A desk phone assistant plays speech through its back, and this part carries the 44 g loudspeaker, leads its sound outside and closes the body flush with its skin, 45 mm from the upright axis at the speaker's height. Measured from the desk and that axis, with y to the back, the speaker's axis is at x 0, z 23.5; its flange's rear face is at y 22.8, its rim at y 24, with four 3.2 mm holes on a 33 mm square, and a 1 mm foam ring on the rim is squeezed to 0.7. The opening has a radius of 19.75 mm about the speaker's axis, with near-upright flanks from there down to the seam at z 13.5, so that the upper shell can come down over it; two posts at x ±24.5, y 19, topped at z 8.5, take 2.2 mm screws. Dust cloth 0.5 mm thick must be backed, ribs in the shells catch the speaker's flange from ahead in a 750 mm fall, two more in the base, at x ±18.1 with their ends at y 28.8, catch the panel's lower bosses from behind, and 20,000 are needed a year.

The panel has to hold the speaker, seal it and still let the upper shell slide down past it. I mould it in ABS, drawn to the back, with an outline of radius 19.6, so 0.15 mm of play, and cheeks that follow the opening's flanks. Its outer end is cut to the body's skin.

The foam sets the seat at y 24.7. Four bosses stand 1.9 mm ahead of it and meet the flange at 22.8, so the screws pull on plastic and the foam keeps its squeeze. They run back to y 28.6, which leaves the lower two 0.2 mm from the base's ribs. The mouth is 35.6 mm wide at the seat.

The grille starts at y 33 and is 1.6 mm thick, sunk about 10.5 mm from the skin at the speaker's axis; the cloth lies against its inner face. Upright slots of 2.4 mm with 1.2 mm bars open 523 mm² of a 979 mm² mouth, a little over half. A bar across the lower part of the seat runs out to two 2 mm tabs on the posts. They only set the panel's place, since the shells' ribs take a fall. Their screw holes run upright, across the draw, so the mould needs a slide from below with a pin for each.

The model, in FreeCAD:

```python
"""Speaker panel. A short mouth with a sunk grille, flush in the back; the speaker is screwed to it on the bench"""

import math
import FreeCAD as App
import Part
from FreeCAD import Vector

DRAFT = 1  # degrees on walls
PIN_DRAFT = 0.7  # degrees on bosses, ribs and wells
SMALL = dict(d=2.2, length=6.5, head=4.2, high=1.8, pilot=1.8, clear=2.6, boss=2.3)
TIP_ROOM = 0.8  # under a screw's tip
NECK_Z = 49.2
SEAM_Z = 13.5
SEAM_GAP = 0.2
UNDERSIDE = 0.5
FLANK = [(23, NECK_Z), (31.6, 46.9), (38.2, 41), (42.9, 32.6), (45.1, 24), (45.7, 17), (44.3, 11.2), (40, 5.7), (35, 2), (29, UNDERSIDE)]  # radius, height
BODY_RIM_Z = SEAM_Z + SEAM_GAP / 2
SPEAKER_Y, SPEAKER_Z = 22, 23.5  # the front face of its flange, on the magnet's side, and its axis
SPEAKER_PITCH = 33
SPEAKER_FLANGE = 0.8
SPEAKER_RING = 2
SEAL_T = 1
SEAL_SQUEEZE = 0.3
PANEL_Y = SPEAKER_Y + SPEAKER_RING + SEAL_T - SEAL_SQUEEZE
PANEL_R = 19.6
PANEL_T = 1.6
PANEL_BORE_R = 17.8
PANEL_SEAT_R = 20.3
PANEL_BOSS_L, SHUT_ANGLE = 5.8, 3
TAB_X, TAB_Y, TAB_Z, TAB_W, TAB_T = 24.5, 19, 8.5, 7, 2  # two tabs screw the panel to the base
GRILLE_Y, GRILLE_R, GRILLE_SLOT, GRILLE_PITCH, GRILLE_SLOTS = 33, 16.8, 2.4, 3.6, 9  # half open
FAR = 70  # a cut that runs right through
BACK = Vector(0, 1, 0)


def lean(length, angle=DRAFT):
    return length * math.tan(math.radians(angle))


def polar(radius, angle):
    return radius * math.cos(math.radians(angle)), radius * math.sin(math.radians(angle))


SPEAKER_BOSSES = [Vector(i * SPEAKER_PITCH / 2, SPEAKER_Y + SPEAKER_FLANGE, SPEAKER_Z + j * SPEAKER_PITCH / 2) for i in (-1, 1) for j in (-1, 1)]
PANEL_SCREWS = [(side * TAB_X, TAB_Y) for side in (-1, 1)]


def post(tip, direction, radius, length):
    """A drafted boss: radius at its tip, growing along direction."""
    return Part.makeCone(radius, radius + lean(length, PIN_DRAFT), length, tip, direction)


def pilot(mouth, screw, through):
    """The cored hole, with its lead-in, for a screw that first passes a thickness of through."""
    depth = screw["length"] - through + TIP_ROOM
    return [
        Part.makeCone(screw["pilot"] / 2 + lean(depth / 2, PIN_DRAFT), screw["pilot"] / 2 - lean(depth / 2, PIN_DRAFT), depth, mouth, BACK),
        Part.makeCone(screw["d"] / 2 + 0.1, screw["pilot"] / 2 - 0.1, 0.4, mouth, BACK),
    ]


def slot(a, b, width, depth):
    """A round-ended bar between the centres a and b, extruded toward the back"""
    along = (b - a).normalize() * (width / 2)
    side = along.cross(BACK)
    outline = Part.Wire([
        Part.LineSegment(a + side, b + side).toShape(),
        Part.Arc(b + side, b + along, b - side).toShape(),
        Part.LineSegment(b - side, a - side).toShape(),
        Part.Arc(a - side, a - along, a + side).toShape(),
    ])
    return Part.Face(outline).extrude(BACK * depth)


def flank():
    """The smooth curve down the side of the body, level at both ends."""
    points = [Vector(0, -radius, z) for radius, z in FLANK]
    spans = [a.distanceToPoint(b) for a, b in zip(points, points[1:])]
    slopes = [Vector(0, -1, 0)] + [Vector() for _ in points[1:-1]] + [Vector(0, 1, 0)]
    for _ in range(50):  # settle the slopes until the curvature is continuous
        for i in range(1, len(points) - 1):
            before, after = spans[i - 1], spans[i]
            chords = (points[i] - points[i - 1]) * (3 * after / before) + (points[i + 1] - points[i]) * (3 * before / after)
            slopes[i] = (chords - slopes[i - 1] * after - slopes[i + 1] * before) * (0.5 / (before + after))
    poles, knots = [points[0]], [0.0]
    for i, span in enumerate(spans):
        poles += [points[i] + slopes[i] * (span / 3), points[i + 1] - slopes[i + 1] * (span / 3)]
        knots.append(knots[-1] + span)
    poles.append(points[-1])
    curve = Part.BSplineCurve()
    curve.buildFromPolesMultsKnots(poles, [4] + [2] * (len(points) - 2) + [4], knots, False, 3)
    for i in range(2, len(points)):
        curve.removeKnot(i, 1, 1e-6)
    return curve.toShape()


def body_skin():
    (top_r, top_z), (foot_r, foot_z) = FLANK[0], FLANK[-1]
    rest = Part.makePolygon([Vector(0, -foot_r, foot_z), Vector(0, 0, foot_z), Vector(0, 0, top_z), Vector(0, -top_r, top_z)])
    profile = Part.Face(Part.Wire([flank()] + rest.Edges))
    return profile.revolve(Vector(0, 0, 0), Vector(0, 0, 1), 360)


def panel_prism():
    """All that lies behind the speaker panel's outline: round, with cheeks that let the body come down over it"""
    outlines = []
    for depth in (0, FAR / 2):
        radius, drop = (size - lean(depth) for size in (PANEL_R, SPEAKER_Z - BODY_RIM_Z))
        x, y = polar(radius, SHUT_ANGLE)
        foot, chord = x + lean(drop + y, SHUT_ANGLE), math.sqrt(radius**2 - drop**2)
        corners = [(x, y), (0, radius), (-x, y), (-foot, -drop), (-chord, -drop), (0, -radius), (chord, -drop), (foot, -drop)]
        p = [Vector(u, PANEL_Y + depth, SPEAKER_Z + v) for u, v in corners]
        outlines.append(Part.Wire([
            Part.Arc(p[0], p[1], p[2]).toShape(),
            Part.LineSegment(p[2], p[3]).toShape(),
            Part.LineSegment(p[3], p[4]).toShape(),
            Part.Arc(p[4], p[5], p[6]).toShape(),
            Part.LineSegment(p[6], p[7]).toShape(),
            Part.LineSegment(p[7], p[0]).toShape(),
        ]))
    return Part.makeLoft(outlines, True, True)


def grille_slots():
    """Upright slots on each side of a cross bar"""
    slots = []
    for x in (GRILLE_PITCH * (k - (GRILLE_SLOTS - 1) / 2) for k in range(GRILLE_SLOTS)):
        bar = GRILLE_PITCH - GRILLE_SLOT
        length = math.sqrt((GRILLE_R - GRILLE_SLOT / 2) ** 2 - x**2) + (GRILLE_SLOT - bar) / 2
        near, far = (bar + GRILLE_SLOT) / 2, bar / 2 + length - GRILLE_SLOT / 2
        for side in (-1, 1):
            slots.append(slot(Vector(x, GRILLE_Y, SPEAKER_Z + side * near), Vector(x, GRILLE_Y, SPEAKER_Z + side * far), GRILLE_SLOT, PANEL_T))
    return slots


depth = GRILLE_Y - PANEL_Y
centre = Vector(0, PANEL_Y, SPEAKER_Z)

# the tabs, with a drafted upper face
y0, y1 = TAB_Y - TAB_W, PANEL_Y + TAB_W
below = Part.Face(Part.makePolygon([
    Vector(-FAR / 2, y0, 0),
    Vector(-FAR / 2, y1, 0),
    Vector(-FAR / 2, y1, TAB_Z + TAB_T + lean(y1 - TAB_Y, PIN_DRAFT)),
    Vector(-FAR / 2, y0, TAB_Z + TAB_T + lean(y0 - TAB_Y, PIN_DRAFT)),
    Vector(-FAR / 2, y0, 0),
])).extrude(Vector(FAR, 0, 0))
tabs = []
for x, y in PANEL_SCREWS:
    tab = Part.makeCylinder(TAB_W / 2, 2 * TAB_T, Vector(x, y, TAB_Z))
    tab = tab.fuse(Part.makeBox(TAB_W, PANEL_Y - TAB_Y, 2 * TAB_T, Vector(x - TAB_W / 2, y, TAB_Z))).removeSplitter()
    tab = tab.cut(Part.makeCylinder(SMALL["clear"] / 2, 2 * TAB_T, Vector(x, y, TAB_Z)))
    tabs.append(tab.common(below))

panel = panel_prism().common(body_skin())

# the gasket's seat, with lugs for the bosses and a bar to the tabs
seat = [Part.makeCylinder(PANEL_SEAT_R, PANEL_T, centre, BACK)]
for side in (-1, 1):
    reach = Vector(side * SPEAKER_PITCH / 2, 0, SPEAKER_PITCH / 2)
    seat.append(slot(centre - reach, centre + reach, 2 * SMALL["boss"] + 0.6, PANEL_T))
seat.append(Part.makeBox(2 * TAB_X + TAB_W, PANEL_T, 2 * TAB_T, Vector(-TAB_X - TAB_W / 2, PANEL_Y, TAB_Z)))
panel = panel.multiFuse(seat).removeSplitter()

posts = []
for boss in SPEAKER_BOSSES:
    posts.append(post(boss, BACK, SMALL["boss"], PANEL_Y - SPEAKER_Y - SPEAKER_FLANGE))
    posts.append(post(boss + BACK * PANEL_BOSS_L, BACK * -1, SMALL["boss"], SPEAKER_Y + SPEAKER_FLANGE + PANEL_BOSS_L - PANEL_Y))
panel = panel.multiFuse(tabs + posts).removeSplitter()

for boss in SPEAKER_BOSSES:
    for hole in pilot(boss, SMALL, SPEAKER_FLANGE):
        panel = panel.cut(hole)
panel = panel.cut(Part.makeCone(PANEL_BORE_R, PANEL_BORE_R - lean(depth), depth, centre, BACK))
panel = panel.cut(Part.makeCone(PANEL_BORE_R - 0.4, PANEL_BORE_R - 0.4 + lean(FAR / 4), FAR / 4, centre + BACK * (depth + PANEL_T), BACK))
panel = panel.cut(Part.makeCompound(grille_slots()))

result = panel.removeSplitter()
Part.show(result)
```
